- Body of an arcade push button: holds plunger, spring and switch in a panel. Indoors; 1,000,000 a year.
- Datum: axis at the panel's front face, y toward the finger.
- Panel: 28 mm hole, entered from the front; 2 to 19 mm thick.
- Nut: M28×2, 8.5 mm thick, inner radius 13.25; comes on from behind, past everything but the switch, which is clipped in after it.
- Plunger: skirt radius 11.31 at y 1.8, 11.16 at its rim (y −15.2, wall 1.25); stops after 2.5 mm. Two legs at ±x, 9.2 to 11 mm out, 6.4 wide, spring in 0.8 mm; their hooks (radius 12) rest at y −34.5.
- Spring: inside diameter 8.8, seat at y −32.5.
- Switch: 27.8×15.9×10.3 mm (x, y, z), centre (−0.6, −47.45, −0.8); 3.1 mm holes at ±(11.1, 5.15) from there. Changed without tools.
- Loads: 100 N on the plunger, 45 N along −x on the switch.

Blows and a springing clip call for a tough plastic, so this is one PA6 moulding. Two mould halves form thread and pegs; slides form the bore and the switch's seat.

- The barrel's crests are 27.7 mm to enter the hole. A 33.4 mm bezel bears on 2.7 mm of panel all round.
- The bore tapers 0.5 degrees with the skirt, 0.15 mm clear of it at full stroke.
- Four ribs stop the skirt at y −17.7: 100 / (4 × 1.5 × 1.25) = 13 MPa on a square blow.
- The floor has a window for each leg, with room for it to spring inward, and an 8.4 mm ring that centres the spring.
- Two 2.7 mm arms carry 2.9 mm pegs, and a wall opposite keeps the switch on them. The long arm's peg has a 30 degree ramp, so the switch swings in by hand.
- The arms, and the long arm's peg with them, are cut to a 13.1 mm radius, which lets panel and nut pass.
- A rib 0.2 mm from the switch ends its swing.

The part in FreeCAD (millimetres):

```python
"""Housing."""

from math import pi, radians, sqrt, tan
import FreeCAD as App
import Part
from FreeCAD import Vector

DRAFT = 0.5
SLOPE = tan(radians(DRAFT))
WALL = 2
THREAD_D, PITCH, THREAD_DEPTH = 27.7, 2, 1  # M28 x 2, its crests cut down to enter a 28 mm panel hole
CREST, THREAD_START, TURNS = 0.3, -2, 17
ROOT_R, ROOT_FLAT = THREAD_D / 2 - THREAD_DEPTH, PITCH - CREST - 2 * THREAD_DEPTH * tan(radians(30))
BARREL_L, BARREL_LEAD = 34.5, 1.5
BEZEL_D, BEZEL_H, BEZEL_LAND, BEZEL_TOP_D = 33.4, 4.2, 0.8, 25
BORE_D = 23
BORE_END_R = BORE_D / 2 - SLOPE * (BEZEL_H + BARREL_L)
SPRING_SEAT = WALL - BARREL_L
RING_D, RING_WALL, RING_H, RING_LEAD = 8.4, 1.2, 2.5, 0.5  # centres the spring on its seat
RIB_W, RIB_IN = 1.5, 9.6  # four stop ribs
WINDOW_PLAY, FUNNEL = 0.3, 12  # the legs' windows in the floor
PLUNGER_TOP = 8.8
STROKE = 2.5
SKIRT_L = 24
LEG_IN, LEG_W = 9.2, 6.4
HOOK = 0.8
NUT_PLAY = 0.15
RIDGE_H = 0.75
NUT_BORE_R = THREAD_D / 2 + NUT_PLAY
RIDGE_R = NUT_BORE_R - RIDGE_H
BODY_L, BODY_H, BODY_T = 27.8, 15.9, 10.3
HOLE_X = 11.1
HOLE_Y = 5.15
SWITCH_GAP, SWITCH_X, SWITCH_Z = 5, -0.6, -0.8
SWITCH_Y = -BARREL_L - SWITCH_GAP - BODY_H / 2
ARM_T, ARM_Z, ARM_ROOT, WEB_X = 2.7, BODY_T / 2, SWITCH_GAP + BODY_H / 2, 9.3
ARMS = [(WEB_X, ARM_ROOT), (WEB_X, 7.9), (13.2, 6.1), (13.2, 0.2), (9.5, 0.2), (5.1, 4.8), (-3.5, 4),
        (-9.8, -7.6), (-13.4, -7.6), (-13.4, -3), (-11.3, 2.8), (-WEB_X, 5.6), (-WEB_X, ARM_ROOT)]
ARM_R = RIDGE_R - 0.15  # the arms' outer corners are cut back, so that the nut slides straight over them
BACK_W, BACK_H, BACK_TIP_W = 12, 14, 5  # the backing wall, which keeps the switch on its pegs
PEG_D, PIVOT_PEG_L, SNAP_PEG_L = 2.9, 1.8, 1.2  # for the V3 mounting holes
PEG_RAMP, RAMP_TURN = 30, 45  # the ramp faces the switch's corner as that swings in
REST_X, REST_H, REST_PLAY = -6, 2.5, 0.2  # a rib under the arms ends that swing, so that the switch can't ride on up the ramp

ORIGIN = Vector(0, 0, 0)
X_AXIS, Y_AXIS, Z_AXIS = Vector(1, 0, 0), Vector(0, 1, 0), Vector(0, 0, 1)


def prism(points, direction):
    """The polygon through the points, extruded."""
    return Part.Face(Part.makePolygon(points + points[:1])).extrude(direction)


def drafted_block(x_size, z_size, base_y, tip_y, draft):
    """A block about the y axis, of the given size at base_y, narrowing towards tip_y."""
    inset = abs(tip_y - base_y) * tan(radians(draft))
    (y1, in1), (y2, in2) = sorted([(base_y, 0), (tip_y, inset)])
    x, z = x_size / 2, z_size / 2
    return Part.makeWedge(in1 - x, y1, in1 - z, in2 - z, in2 - x, x - in1, y2, z - in1, z - in2, x - in2)


def thread_turn(inner_r, outer_r, tip):
    """One turn of a right-handed 60 degree ridge about z, its tip at inner_r."""
    base = tip + 2 * (outer_r - inner_r) * tan(radians(30))
    profile = Part.makePolygon([
        Vector(inner_r, 0, -tip / 2),
        Vector(outer_r, 0, -base / 2),
        Vector(outer_r, 0, base / 2),
        Vector(inner_r, 0, tip / 2),
        Vector(inner_r, 0, -tip / 2),
    ])
    helix = Part.Wire(Part.makeHelix(PITCH, PITCH, inner_r))
    return helix.makePipeShell([profile], True, True)


def spring_ring():
    ring = Part.makeCylinder(RING_D / 2, RING_H, Vector(0, SPRING_SEAT, 0), Y_AXIS)
    top = [e for e in ring.Edges if e.CenterOfMass.y > SPRING_SEAT + RING_H - 0.01]
    ring = ring.makeChamfer(RING_LEAD, top)
    return ring.cut(Part.makeCylinder(RING_D / 2 - RING_WALL, RING_H + 2, Vector(0, SPRING_SEAT - 1, 0), Y_AXIS))


def holder():
    """Arms, backing wall, rest and pegs, about the switch's middle."""
    arm_face = ARM_Z + SLOPE * (ARM_ROOT + HOLE_Y + PEG_D / 2)
    arms = prism([Vector(x, y, ARM_Z) for x, y in ARMS], Vector(0, 0, ARM_T))
    corners = [e for e in arms.Edges
               if abs(e.CenterOfMass.z - ARM_Z - ARM_T / 2) < 0.01 and e.CenterOfMass.y < ARM_ROOT - 0.01]
    arms = arms.makeFillet(1.2, corners)
    rim = [e for e in arms.Edges
           if e.CenterOfMass.z > ARM_Z + ARM_T - 0.01 and e.CenterOfMass.y < ARM_ROOT - 0.01]
    arms = arms.makeFillet(0.5, rim)
    arms = arms.common(
        Part.makeCylinder(ARM_R, 2 * BODY_H, Vector(-SWITCH_X, BODY_H, -SWITCH_Z), Vector(0, -1, 0))
    )
    wall = prism(
        [
            Vector(BACK_W / 2, ARM_ROOT, -ARM_Z),
            Vector(-BACK_W / 2, ARM_ROOT, -ARM_Z),
            Vector(-BACK_TIP_W / 2, ARM_ROOT - BACK_H, -ARM_Z),
            Vector(BACK_TIP_W / 2, ARM_ROOT - BACK_H, -ARM_Z),
        ],
        Vector(0, 0, -ARM_T),
    )
    corners = [e for e in wall.Edges
               if abs(e.CenterOfMass.z + ARM_Z + ARM_T / 2) < 0.01
               and e.CenterOfMass.y < ARM_ROOT - BACK_H + 0.01]
    wall = wall.makeFillet(1.2, corners)
    # the switch's room, drafted to open away from the barrel
    room_end, room_z = ARM_ROOT - 2 * BODY_H, ARM_Z + SLOPE * 2 * BODY_H
    room = prism(
        [
            Vector(-BODY_L, ARM_ROOT, -ARM_Z),
            Vector(-BODY_L, ARM_ROOT, ARM_Z),
            Vector(-BODY_L, room_end, room_z),
            Vector(-BODY_L, room_end, -room_z),
        ],
        Vector(2 * BODY_L, 0, 0),
    )
    # the rest that the switch's edge meets
    rest = drafted_block(RIB_W, 2 * REST_H, ARM_ROOT, ARM_ROOT - SWITCH_GAP + REST_PLAY, DRAFT)
    rest = rest.translated(Vector(REST_X, 0, ARM_Z))
    # the switch pivots on the short arm's peg, and lifts the long arm by the ramp of the other
    pivot_peg = Part.makeCylinder(PEG_D / 2, PIVOT_PEG_L + 0.3, Vector(HOLE_X, HOLE_Y, ARM_Z - PIVOT_PEG_L))
    tip = [e for e in pivot_peg.Edges if e.CenterOfMass.z < ARM_Z - PIVOT_PEG_L + 0.01]
    pivot_peg = pivot_peg.makeChamfer(0.3, tip)
    above_ramp = Part.makeBox(4 * PEG_D, 4 * PEG_D, 4 * PEG_D, Vector(-2 * PEG_D, -2 * PEG_D, 0))
    above_ramp.Placement = App.Placement(
        Vector(-HOLE_X, -HOLE_Y, arm_face), App.Rotation(Z_AXIS, RAMP_TURN)
    ) * App.Placement(Vector(0, -PEG_D / 2, 0), App.Rotation(X_AXIS, -PEG_RAMP))
    peg_end = -SWITCH_X - sqrt(ARM_R**2 - (ARM_Z + SWITCH_Z + 0.4) ** 2)
    snap_peg = (
        Part.makeCylinder(PEG_D / 2, SNAP_PEG_L + 0.3, Vector(-HOLE_X, -HOLE_Y, ARM_Z - SNAP_PEG_L))
        .common(above_ramp)
        .common(Part.makeBox(BODY_L, 2 * BODY_L, 2 * BODY_L, Vector(peg_end, -BODY_L, -BODY_L)))
    )
    return arms.fuse(wall).cut(room).fuse(rest).fuse(pivot_peg).fuse(snap_peg)


# bezel and barrel
outline = Part.makePolygon([
    Vector(x, y, 0)
    for x, y in [(BEZEL_TOP_D / 2, BEZEL_H), (BORE_D / 2, BEZEL_H), (BORE_END_R, -BARREL_L), (ROOT_R - 0.3, -BARREL_L),
                 (THREAD_D / 2, BARREL_LEAD - BARREL_L), (THREAD_D / 2, 0), (BEZEL_D / 2, 0), (BEZEL_D / 2, BEZEL_LAND)]
])
dome = Part.Ellipse(Vector(BEZEL_TOP_D / 2, BEZEL_LAND, 0), (BEZEL_D - BEZEL_TOP_D) / 2, BEZEL_H - BEZEL_LAND)
dome = Part.ArcOfEllipse(dome, 0, pi / 2).toShape()
housing = Part.Face(Part.Wire(outline.Edges + [dome])).revolve(ORIGIN, Y_AXIS, 360)
for (x, y), radius in ((BORE_D / 2, BEZEL_H), 0.6), ((THREAD_D / 2, 0), 0.15):
    edges = [e for e in housing.Edges
             if isinstance(e.Curve, Part.Circle)
             and abs(e.Curve.Radius - x) < 0.01 and abs(e.Curve.Center.y - y) < 0.01]
    housing = housing.makeFillet(radius, edges)

# the floor, with a funnelled window for each leg
flare = 2 * WALL * tan(radians(FUNNEL))
window_x = LEG_IN - HOOK - WINDOW_PLAY + LEG_W / 2
window = drafted_block(LEG_W + flare, LEG_W + 2 * WINDOW_PLAY + flare, SPRING_SEAT, -BARREL_L, FUNNEL)
floor = Part.makeCylinder(BORE_END_R + 0.3, WALL, Vector(0, -BARREL_L, 0), Y_AXIS)
for x in (window_x, -window_x):
    floor = floor.cut(window.translated(Vector(x, 0, 0)))

# four stop ribs
rib_l = BORE_D / 2 + 0.3 - RIB_IN
rib_top = PLUNGER_TOP - SKIRT_L - STROKE
rib_h = rib_top - SPRING_SEAT
rib = drafted_block(rib_l + 2 * SLOPE * rib_h, RIB_W + 2 * SLOPE * rib_h, SPRING_SEAT, rib_top, DRAFT)
rib = rib.translated(Vector(RIB_IN + rib_l / 2, 0, 0))
ribs = [rib.rotated(ORIGIN, Y_AXIS, angle) for angle in (45, 135, 225, 315)]
housing = housing.multiFuse([floor, spring_ring()] + ribs).removeSplitter()

# the thread
groove = (
    thread_turn(ROOT_R, THREAD_D / 2 + 0.1, ROOT_FLAT)
    .rotated(ORIGIN, Z_AXIS, 180)
    .rotated(ORIGIN, X_AXIS, -90)
)
for turn in range(1, TURNS + 1):
    housing = housing.cut(groove.translated(Vector(0, THREAD_START - turn * PITCH, 0)))

housing = housing.fuse(holder().translated(Vector(SWITCH_X, SWITCH_Y, SWITCH_Z)))

result = housing
Part.show(result)
```
